Needed, 300 a year: a rotor that spins at least 48 open 1.5 ml tubes at 2,000 rpm under vacuum, with at least 350 x g at every tip, and can be autoclaved at 121 °C. Each tube takes an 11.0 mm hole, hangs by a 13 mm rim, reaches 37.8 mm below it, and has an open cap that extends 25.5 mm from its axis. From its seat, a 44 mm collar, the spindle rises 31.5 mm at 15.95 mm diameter, with a 5 mm cross pin, 26 mm long, 9 mm up, that drives with up to 0.8 N m and must engage without the user looking; a lifting grip with a 24.06 mm spigot, 7.5 mm long, is pressed into the rotor and stands 32 mm above the seat. The chamber's fittings begin at 142 mm radius, and glass lies 91 mm above the seat.

I turn the rotor from 6061 aluminium, then drill, anodise and balance it. The tubes tilt at 45 degrees in a cone 10 mm thick and stand bare below it, in the chamber's warmth.

Two rings hold 62 tubes: 36 at 85 mm radius and 26 at 61 mm. The inner tips run at 88 mm, which gives 209² x 0.088 / 9.81 = 390 x g. The inner caps end 2 mm short of the outer rims. The rotor is 224 mm across and 74 mm high, and the outer caps stay 6 mm below the glass.

At least 3.7 mm of metal remains between holes, below their lead-ins. A ring at the rim's 23.5 m/s sees 2,700 x 23.5² = 1.5 MPa, or some 6 MPa across these bridges, far below yield at about 275 MPa.

Under the hub three crossing slots, 5.2 mm wide and 12 mm deep, take the pin. Their 45 degree ramps meet in ridges, so the pin slides into one at any angle.

The part in CadQuery (millimetres):

```python
"""Rotor."""

import cadquery as cq
from math import cos, radians, tan

ROTOR_R, ROTOR_RIM, ROTOR_BORE, ROTOR_HUB_D, DISH, WEB, CONE_T, CONE_FROM, CONE_TO = 112, 4, 16, 60, 32, 8, 10, 52, 94
TUBE_HOLE, TUBE_TILT, ROWS = 11, 45, ((85, 36), (61, 26))  # radius at the mouth, count; the inner row's open caps lie on the cone between the rows
SLOTS, SLOT_W, SLOT_L, SLOT_DEEP, RAMP = 3, 5.2, 32, 12, 4
GRIP_SEAT = 24
GRIP_DEEP = 8


def turned(corners):
    return cq.Workplane("XZ").polyline(corners).close().revolve(360, (0, 0, 0), (0, 1, 0))


ROTOR_H = DISH + (CONE_TO - CONE_FROM) * tan(radians(TUBE_TILT))
ROTOR_KNEE = DISH - WEB
UNDER_CONE = [(CONE_FROM + (z - DISH + CONE_T / cos(radians(TUBE_TILT))) / tan(radians(TUBE_TILT)), z) for z in (ROTOR_KNEE, ROTOR_H - ROTOR_RIM)]
ROTOR_OUTSIDE = [(ROTOR_HUB_D / 2 - 1, 0), (ROTOR_HUB_D / 2, 1), (ROTOR_HUB_D / 2, ROTOR_KNEE), *UNDER_CONE,
                 (ROTOR_R, ROTOR_H - ROTOR_RIM), (ROTOR_R, ROTOR_H - 1), (ROTOR_R - 1, ROTOR_H)]
ROTOR_INSIDE = [(CONE_TO, ROTOR_H), (CONE_FROM, DISH), (GRIP_SEAT / 2 + 0.5, DISH), (GRIP_SEAT / 2, DISH - 0.5), (GRIP_SEAT / 2, DISH - GRIP_DEEP), (ROTOR_BORE / 2, DISH - GRIP_DEEP)]
LEAD_IN = 0.5

part = (
    turned([(ROTOR_BORE / 2, 0), *ROTOR_OUTSIDE, *ROTOR_INSIDE])
    .edges("%CIRCLE")
    .filter(lambda e: abs(e.radius() - ROTOR_HUB_D / 2) < 0.01 and abs(e.Center().z - ROTOR_KNEE) < 0.01)
    .fillet(4)
)

for i in range(SLOTS):  # their ramps meet in ridges, so that the pin finds a slot at any angle, and they open the bore into a funnel
    angle = 180 * i / SLOTS
    part = part.cut(cq.Workplane("XY").slot2D(SLOT_L, SLOT_W, angle).extrude(SLOT_DEEP))
    part = part.cut(cq.Workplane("XY").slot2D(SLOT_L + 2 * RAMP, SLOT_W + 2 * RAMP, angle).extrude(RAMP + 1, taper=45))

r = TUBE_HOLE / 2
tube = (
    turned([(0, -CONE_T - 1), (r, -CONE_T - 1), (r, -LEAD_IN), (r + LEAD_IN + 1, 1), (0, 1)])
    .rotate((0, 0, 0), (0, 1, 0), -TUBE_TILT)
    .val()
)
for row_r, count in ROWS:
    tubes = (
        cq.Workplane("XY", origin=(0, 0, DISH + (row_r - CONE_FROM) * tan(radians(TUBE_TILT))))
        .polarArray(row_r, 0, 360, count)
        .eachpoint(lambda loc: tube.moved(loc), True)
    )
    part = part.cut(tubes)

result = part
```
